A glass-lifting machine has a boom that swings on a leaning column. This part sits in the column's top and carries the boom's pivot.

Requirements, measured from the column's centre plane:
- The column is a steel box tube, 120 mm wide along the pivot, with 5 mm walls. It can be drilled to suit.
- The boom's two cheeks have inner faces at 68 mm on each side and hold a 35 mm pin.
- The pin turns in two flanged bushes: 39 mm outside, 24 mm long in the seat, flange 47 × 2 mm with a 2 mm radius beneath it.
- Leave about 0.4 mm of play per side.
- Load: 27 kN across the pin, through 71° of slow swing.
- Outdoor use; 60 a year.

The boss must hold two bushes in line and pass 27 kN into thin column walls. I turn it from S355 and weld it through both walls.

- **Length 131.2 mm.** That is 136 between the cheeks, less two 2 mm flanges and 0.4 mm of play per side. It leaves 5.6 mm outside each wall for a fillet weld.
- **Outside 49.9 mm.** The end face backs the 47 mm flange, and 5.45 mm of wall remains round the bush.
- **One 39 mm bore right through.** It is turned small and finished after welding, so both seats come out round and in line. Bush pressure is 27,000 / (2 × 24 × 35) = 16 MPa.
- **2.2 mm chamfers at the bore.** They clear the 2 mm radius under each flange, which then lies flat.

It is powder coated with the column, with the seats masked.

CAD program (build123d, mm):

```python
"""Pivot boss. Stands out of the column far enough for a fillet weld on each side.

The pivot's axis is z. One end face is z = 0, so the column's centre plane lies at z = 65.6.
"""

from build123d import *

END_PLAY = 0.4  # on each side, between the bush's flange and the boom's cheek
LEAD_IN = 0.8
PIVOT_BUSH = (35, 39, 24, 47, 2)
FLANGE_ROOM = 0.2  # the radius under a flange equals its thickness, and the seat's chamfer is so much larger
BOSS_D = 50  # the hole in the column's walls; the boss is 0.1 smaller
OUTER = 120
DOUBLER_T = 8
Z = Vector(0, 0, 1)


def rod(diameter, start, way, length, mode=Mode.ADD):
    add(Solid.make_cylinder(diameter / 2, length, Plane(start, z_dir=way)), mode=mode)


def step(diameter, low, high, mode=Mode.ADD):
    """A turned step on the z axis."""
    rod(diameter, (0, 0, low), Z, high - low, mode)


def rims(part, *circles):
    """The part's circles (diameter, z) on the z axis."""
    edges = part.edges().filter_by(GeomType.CIRCLE)
    return [e for e in edges for d, z in circles if abs(2 * e.radius - d) < 0.01 and (e.arc_center - Z * z).length < 0.01]


def lead_in(part, *circles, size=LEAD_IN):
    chamfer(rims(part, *circles), size)


def seat_chamfer(bush):
    return bush[4] + FLANGE_ROOM


PIVOT_BOSS_L = OUTER + 2 * (DOUBLER_T - PIVOT_BUSH[4] - END_PLAY)
outside = BOSS_D - 0.1
bush = PIVOT_BUSH
length = PIVOT_BOSS_L

with BuildPart() as tube:
    step(outside, 0, length)
    step(bush[1], 0, length, Mode.SUBTRACT)
    lead_in(tube, (outside, 0), (outside, length), size=0.5)
    lead_in(tube, (bush[1], 0), (bush[1], length), size=seat_chamfer(bush))

result = tube.part
```
